Background: a washfountain's foot button and air pump hang from a removable sloping cover. This box is the fixed half of the housing, joined to the pedestal.

Datum: pedestal axis and floor; x runs outward.
- Pedestal: upright 304 shell of 409 mm outside radius, with an air tube through it at 30 mm height.
- Cover, inside: 89 mm wide. Its top is at 73.5 mm, with 2.5 mm bend radii, as far as x = 463, then falls at 30°. Its front lip's inner face is at x = 552.5 and stands on the floor.
- Four M4 screws come through the cover's sides at x = 433, height 63.5, and x = 528, height 24.
- Under the slope hang a plate 79 mm wide and a pump of 65 mm diameter, whose lowest edge is over 7 mm above the floor.
- A 700 N stamp on the button: allow 175 N a screw.
- Wet, mopped floor.
- 900 needed yearly.

The box fits between the cover outside and the plate inside, so its walls have 5 mm a side to live in. I fold a tray from 2.5 mm 304, 88.4 mm wide. That leaves 0.3 mm a side to the cover and 2.2 mm to the plate. The 2.5 mm floor passes under the pump with over 4 mm to spare.

The walls are 71 mm high at the back, which keeps them just below the cover's bend radii. From x = 460 they slope down to 19 mm at the front. There they turn in by 15 mm behind the lip, with a relief below for the fold.

The back edges are cut to the pedestal's 409 mm radius for welding, and the back stays open for the air tube. The cover's screws go into M4 threads tapped in the walls. 2.5 mm gives three and a half turns, enough for 175 N.

CAD program (FreeCAD, mm):

```python
"""Foot box."""

from math import cos, radians, sin, sqrt

import FreeCAD as App
import Part
from FreeCAD import Vector

M4 = (4, 0.7)
PEDESTAL_R = 409
FOOT_T, FOOT_W, FOOT_H, CREST_X, NOSE_X, TREAD_SLOPE = 2.5, 94, 76, 463, 555, 30
SIDE_SCREW_DROP, SIDE_SCREW_BACK, SIDE_SCREW_DOWN = 12.5, 30, 82
BOX_W, BOX_FRONT, BOX_H, BOX_FRONT_H = FOOT_W - 2 * FOOT_T - 0.6, NOSE_X - FOOT_T - 0.6, FOOT_H - 2 * FOOT_T, 19
BOX_BACK, BOX_END = sqrt(PEDESTAL_R ** 2 - (BOX_W / 2 - FOOT_T) ** 2), BOX_FRONT - 2 * FOOT_T - 1.5
BOX_RETURN, RETURN_Z = 15, 6.5  # relief under the front corners


def channel(placement, width, leg, thickness):
    """Section of a folded channel: the web's outer face on y = 0, the legs toward +y."""
    w, t, r = width / 2, thickness, 2 * thickness
    normal = Vector(0, 0, 1)
    left, right = Vector(-w + r, r, 0), Vector(w - r, r, 0)  # bend centres
    face = Part.Face(Part.Wire([
        Part.makeLine(Vector(-w, leg, 0), Vector(-w, r, 0)),
        Part.makeCircle(r, left, normal, 180, 270),
        Part.makeLine(Vector(-w + r, 0, 0), Vector(w - r, 0, 0)),
        Part.makeCircle(r, right, normal, 270, 360),
        Part.makeLine(Vector(w, r, 0), Vector(w, leg, 0)),
        Part.makeLine(Vector(w, leg, 0), Vector(w - t, leg, 0)),
        Part.makeLine(Vector(w - t, leg, 0), Vector(w - t, r, 0)),
        Part.makeCircle(r - t, right, normal, 270, 360),
        Part.makeLine(Vector(w - r, t, 0), Vector(-w + r, t, 0)),
        Part.makeCircle(r - t, left, normal, 180, 270),
        Part.makeLine(Vector(-w + t, r, 0), Vector(-w + t, leg, 0)),
        Part.makeLine(Vector(-w + t, leg, 0), Vector(-w, leg, 0)),
    ]))
    face.Placement = placement
    return face


SLOPE = radians(TREAD_SLOPE)
SIDE_SCREWS = [  # as (x, z)
    (CREST_X - SIDE_SCREW_BACK, FOOT_H - SIDE_SCREW_DROP),
    (CREST_X + SIDE_SCREW_DOWN * cos(SLOPE) - SIDE_SCREW_DROP * sin(SLOPE),
     FOOT_H - SIDE_SCREW_DOWN * sin(SLOPE) - SIDE_SCREW_DROP * cos(SLOPE)),
]


def box_outline():
    """The top edge of the foot box's side wall, as (x, z)."""
    return [(BOX_BACK, BOX_H), (CREST_X - FOOT_T, BOX_H), (BOX_END, BOX_FRONT_H)]


outline = [(BOX_BACK, 0), (BOX_END, 0), *box_outline()[::-1], (BOX_BACK, 0)]
side = Part.Face(Part.makePolygon([Vector(x, -BOX_W, z) for x, z in outline])).extrude(Vector(0, 2 * BOX_W, 0))
tray_plane = App.Placement(
    Vector(BOX_BACK, 0, 0),
    App.Rotation(Vector(0, 1, 0), Vector(0, 0, 1), Vector(1, 0, 0)),
)
tray = channel(tray_plane, BOX_W, BOX_H, FOOT_T).extrude(Vector(BOX_END - BOX_BACK, 0, 0)).common(side)

# the side walls turn in behind the cover's lip
nose_plane = App.Placement(Vector(BOX_FRONT, 0, RETURN_Z), App.Rotation(Vector(0, 0, 1), 90))
opening_w = BOX_W - 2 * BOX_RETURN
opening = Part.makeBox(BOX_W, opening_w, BOX_W, Vector(BOX_FRONT - BOX_W / 2, -opening_w / 2, -BOX_W / 2))
nose = (
    channel(nose_plane, BOX_W, BOX_FRONT - BOX_END, FOOT_T)
    .extrude(Vector(0, 0, BOX_FRONT_H - RETURN_Z))
    .cut(opening)
)

# turned so that the cylinder's seam lies away from the box
pedestal = Part.makeCylinder(PEDESTAL_R, BOX_H).rotated(Vector(0, 0, 0), Vector(0, 0, 1), 180)
screws = [
    Part.makeCylinder(M4[0] / 2, FOOT_W, Vector(x, -FOOT_W / 2, z), Vector(0, 1, 0))
    for x, z in SIDE_SCREWS
]

result = tray.fuse(nose).cut(pedestal).cut(screws).removeSplitter()
Part.show(result)
```
